Small diaphragm pumps feed a crop sprayer's nozzles. The head closes the liquid side and carries both valves. 40,000 a year.

Datum: the pump case's flat face, x outward, centred on the diaphragm.

- The rubber diaphragm is 47 × 47 mm, corners R7, 3 mm thick, and should be squeezed to 2.5 mm. It has 6.8 mm holes at the screws.
- Four 3.5 mm tapping screws at (±16.5, ±16.5) mm.
- The case's bore behind the diaphragm is 36 mm.
- A 20 mm washer and a screw head on the diaphragm reach x 5.7 and move 0.5 mm further.
- Inlet and outlet valves: M10 × 1 thread, 10 mm long, with 13 mm hexagons, one above the other 18 mm apart.
- Pressure: 4 bar in use, about 10 bar with blocked nozzles.
- Pumps stand side by side every 54 mm.
- All common crop chemicals.

Chemicals touch the whole inside, so I choose polypropylene, with 30% glass for stiffness under pressure. The head is moulded, and its two ports are drilled and tapped afterwards.

The flange matches the diaphragm and is 4 mm thick. Four feet pass through the diaphragm's holes and land on the case. They fix the squeeze at 2.5 mm, so over-tightened screws cannot crush the rubber.

The chamber is 35 mm across at the diaphragm, narrows to 32 mm, and is 6 mm deep. This leaves 2.3 mm above the moving screw head. A shallow chamber wastes less of each short stroke. Its roof is 2.4 mm thick. As a clamped disc it sees 0.75 × 0.4 × 16²/2.4² = 13 MPa at 4 bar and 33 MPa at 10 bar. At 10 bar each screw holds about 240 N.

The ports have 16.6 mm bosses ending 16 mm above the flange's underside, which gives the valves their full 10 mm of thread.

CAD program (CadQuery, mm):

```python
"""Pump head. The case's flat face, the brief's datum, lies at x = 21 here."""

import cadquery as cq

DRAFT = 1.0
PUMP_HALF = 21
PUMP_BORE = 36
PORT_Z = 9
PORT_D = 10
DIAPHRAGM_SEATED = 2.5
PUMP_SCREWS = [(y, z) for y in (-16.5, 16.5) for z in (-16.5, 16.5)]

PUMP_FACE = cq.Sketch().rect(47, 47).vertices().fillet(7).reset()
HEAD_X = PUMP_HALF + DIAPHRAGM_SEATED
PORT_END = HEAD_X + 16


def pump_chamber(wall=0.0):
    return cq.Workplane(
        obj=cq.Solid.makeCone(
            (PUMP_BORE + 2 * wall - 1) / 2,
            (PUMP_BORE + 2 * wall - 4) / 2,
            6 + wall,
            cq.Vector(HEAD_X, 0, 0),
            cq.Vector(1, 0, 0),
        )
    )


PORTS = [(0, -PORT_Z), (0, PORT_Z)]


def make_pump_head():
    """Four feet land on the case, and so set the diaphragm's squeeze."""
    plate = (
        cq.Workplane("YZ", origin=(HEAD_X, 0, 0))
        .placeSketch(PUMP_FACE)
        .extrude(4, taper=DRAFT)
    )
    feet = (
        cq.Workplane("ZY", origin=(HEAD_X, 0, 0))
        .pushPoints(PUMP_SCREWS)
        .circle(6.7 / 2)
        .extrude(DIAPHRAGM_SEATED, taper=DRAFT)
    )
    ports = (
        cq.Workplane("YZ", origin=(HEAD_X + 7, 0, 0))
        .pushPoints(PORTS)
        .circle((PORT_D + 6.6) / 2)
        .extrude(PORT_END - HEAD_X - 7, taper=DRAFT)
    )
    return (
        plate.union(feet)
        .union(pump_chamber(2.4))
        .union(ports)
        .cut(pump_chamber())
        .copyWorkplane(cq.Workplane("YZ", origin=(HEAD_X + 5, 0, 0)))
        .pushPoints(PORTS)
        .circle(PORT_D / 2)
        .cutBlind(PORT_END - HEAD_X - 5)
        .copyWorkplane(cq.Workplane("YZ", origin=(PUMP_HALF, 0, 0)))
        .pushPoints(PUMP_SCREWS)
        .circle(3.9 / 2)
        .cutBlind(HEAD_X + 7 - PUMP_HALF)
    )


result = make_pump_head()
```
